- Front half of a toy robot's battery case; its face is part of the robot's face. Children slide the battery out but must never reach the cells.
- Datum: the robot's face at y 0, y inward; x 0 in the middle, z 0 at the battery's lower edge.
- The bay is 39.5 wide, starts at z -0.3 and is open above z 57.
- The back half meets this one at y 9. It is 38.9 wide and 56.9 high with 2.4 corners and 1.4 walls; a tongue 0.5 high runs round its rim, from 0.75 inside the outline to the wall's inner face.
- Cell pack: 34.6 x 53, its front at y 3.7. It may swell forward by 1.2.
- A foam pad, 24 x 40 x 3, goes between pack and case and should be squeezed by a quarter.
- Fingers need a hold to draw the battery upward.
- 60,000 a year.

The case must stay shut for good, so I weld it by ultrasound. The rim has a rebate for the back half's tongue, and on its floor a ridge 0.35 mm high that melts first. ABS welds well this way and takes its colour in the mould.

Walls and face are 1.4 mm thick. The outline is 38.9 x 56.9 mm, which leaves 0.3 mm to the bay on each side and 0.75 mm beside the pack. The face's inner side lies at y 1.45, so the foam has 2.25 mm: three quarters of its free thickness, as asked. It can give the 1.2 mm that the cells need.

For the fingers, the middle of each of the four edges has a bevel 24 mm long and 0.9 mm deep. The lower one does the lifting: a nail gets between battery and bay there and pushes up. The bevel leans by 50 degrees, so the nail must also press inward, with about two thirds of the lift at a friction of 0.3, or it slips off. The upper one has no bay beside it and lifts nothing. Everything faces forward or back, so two plain mould halves do.

CAD program (FreeCAD, mm):

```python
"""Battery front. Here z 0 lies 9 below the battery's lower edge, which is the brief's z 0."""

import math
import FreeCAD as App
import Part
from FreeCAD import Vector

EASE = 0.05  # the face and the lower and upper edges lie this far inside y 0, z 9 and z 66; also the tongue's play in its rebate
DRAFT = 0.5  # walls deeper than 3 lean by half a degree
TONGUE, DIRECTOR, DIRECTOR_LEAN = 0.5, 0.35, 35  # ultrasonic weld: a tongue that meets a ridge
HEAD = 66
BATTERY_HALF, BATTERY_Z, BATTERY_DEEP, BATTERY_WALL = 19.45, 9, 18, 1.4


def about(half, centre=0):
    return centre - half, centre + half


def rect(u, v, r, y):
    (x0, x1), (z0, z1) = u, v
    k = r * (1 - math.sqrt(0.5))
    points = [Vector(x, y, z) for x, z in (
        (x0 + r, z0), (x1 - r, z0), (x1 - k, z0 + k),
        (x1, z0 + r), (x1, z1 - r), (x1 - k, z1 - k),
        (x1 - r, z1), (x0 + r, z1), (x0 + k, z1 - k),
        (x0, z1 - r), (x0, z0 + r), (x0 + k, z0 + k),
    )]
    edges = []
    for i in range(0, 12, 3):
        start, end, middle = points[i:i + 3]
        edges.append(Part.LineSegment(start, end).toShape())
        edges.append(Part.Arc(end, middle, points[(i + 3) % 12]).toShape())
    return Part.Wire(edges)


def tray(u, v, r, depth, wall, floor, rim):
    """One shell of a welded box. A tongue on one shell's rim lies in a rebate of the other; the ridge on the rebate's floor is drawn as moulded, and melts into the tongue."""

    def inset(by, y):
        return rect((u[0] + by, u[1] - by), (v[0] + by, v[1] - by), r - by, y)

    def pad(by, start, end, draft=DRAFT):
        """Extrudes the inset section along y, with draft from start to end."""
        lean = abs(end - start) * math.tan(math.radians(draft))
        return Part.makeLoft([inset(by, start), inset(by + lean, end)], True, True)

    way = math.copysign(1, depth)
    foot, crest, flank = rim + way * TONGUE, rim + way * (TONGUE - DIRECTOR), DIRECTOR * math.tan(math.radians(DIRECTOR_LEAN))
    body = pad(0, rim, rim + depth)
    rebate = Part.Face(inset(wall / 2, rim)).extrude(Vector(0, way * TONGUE, 0))
    ridge = pad(wall / 2 + 2 * EASE, foot, crest, DIRECTOR_LEAN)
    ridge = ridge.cut(pad(wall - EASE - flank, crest, foot, DIRECTOR_LEAN))
    cavity = pad(wall, rim - way, rim + depth - way * floor)
    return body.cut(rebate).fuse(ridge).removeSplitter().cut(cavity)


BEVEL_LONG, BEVEL_WIDE, BEVEL_TAPER, BEVEL_Z = 24, 2.8, 2.2, 37


def finger_bevels():
    """Room for a finger nail in the middle of each edge."""
    depth, draft = 0.9, 50
    tip, half = BEVEL_LONG / 2, BEVEL_WIDE / 2
    slope = BEVEL_TAPER / half

    def outline(tip, half, y):
        side = tip - half * slope
        points = [(-tip, 0), (-side, -half), (side, -half), (tip, 0), (side, half), (-side, half), (-tip, 0)]
        return Part.makePolygon([Vector(x, y, z) for x, z in points])

    lean = depth * math.tan(math.radians(draft))
    bevel = Part.makeLoft([
        outline(tip, half, 0),
        outline(tip - lean * math.hypot(1, slope), half - lean, depth),
    ], True, True)
    bevels = []
    for (x, z), turn in (((0, BATTERY_Z), 0), ((0, HEAD), 0), ((-BATTERY_HALF, BEVEL_Z), 90), ((BATTERY_HALF, BEVEL_Z), 90)):
        bevels.append(bevel.rotated(Vector(0, 0, 0), Vector(0, 1, 0), turn).translated(Vector(x, 0, z)))
    return bevels


BATTERY_SECTION = about(BATTERY_HALF), (BATTERY_Z + EASE, HEAD - EASE)

shell = tray(*BATTERY_SECTION, 2.4, EASE - BATTERY_DEEP / 2, BATTERY_WALL, BATTERY_WALL, BATTERY_DEEP / 2)
for bevel in finger_bevels():
    shell = shell.cut(bevel)

result = shell.removeSplitter()
Part.show(result)
```
